- A threaded opening on a drone's spray tank. One serves as filler, one as outlet underneath.
- The tank is moulded HDPE with a 3 mm wall. Each place has a 42 mm hole in a flat about 52 mm across.
- The filler takes a bought M50 × 2 cap, whose thread is 13 mm deep.
- The outlet takes a coupling with the same thread, 6.5 mm of it engaged, and an 82 mm rim that is turned by hand. The coupling seals on a flat gasket, 48 mm outside and 34 mm inside.
- It must pass liquid from a jug quickly.
- Crop chemicals, hand tightening, and up to 10 litres above the outlet. No leak is allowed at the joint with the tank.
- 100 a year, the same piece in both places.

A joint that cannot leak is a weld, and HDPE welds well only to itself, so the neck is turned from HDPE and spin-welded on. A lathe part is round anyway, which the spinning needs, and 100 a year pay for no mould.

A 41.6 mm spigot, as long as the wall is thick, centres it in the 42 mm hole. Outside that, the shoulder gives a weld ring 4 mm wide that just fits on the flat.

The M50 × 2 thread runs over 17.5 mm. The cap uses 13 of them and stays clear of the tank. At the outlet, the coupling's rim ends 8.5 mm from the tank, so it can turn freely.

The 36 mm bore is wide enough for a jug's stream and leaves an end face nearly 6 mm wide for the gasket. A 1.2 mm chamfer starts the thread.

The model, in CadQuery:

```python
"""Tank neck. Threaded M50 x 2 from z = 0; its shoulder is spin-welded to the tank."""

import cadquery as cq

TANK_WALL = 3
NECK_D = 50
NECK_L = 17.5
NECK_BORE = 36
NECK_HOLE = 42

NECK_SPIGOT = NECK_HOLE - 0.4
NECK_SKIN = [
    (NECK_D / 2 - 1.2, 0),
    (NECK_D / 2, 1.2),
    (NECK_D / 2, NECK_L),
    (NECK_SPIGOT / 2, NECK_L),
    (NECK_SPIGOT / 2, NECK_L + TANK_WALL - 0.5),
    (NECK_SPIGOT / 2 - 0.5, NECK_L + TANK_WALL),
]

neck = (
    cq.Workplane("XZ")
    .polyline([(NECK_BORE / 2, 0), *NECK_SKIN, (NECK_BORE / 2, NECK_L + TANK_WALL)])
    .close()
    .revolve(360, (0, 0), (0, 1))
)

result = neck
```
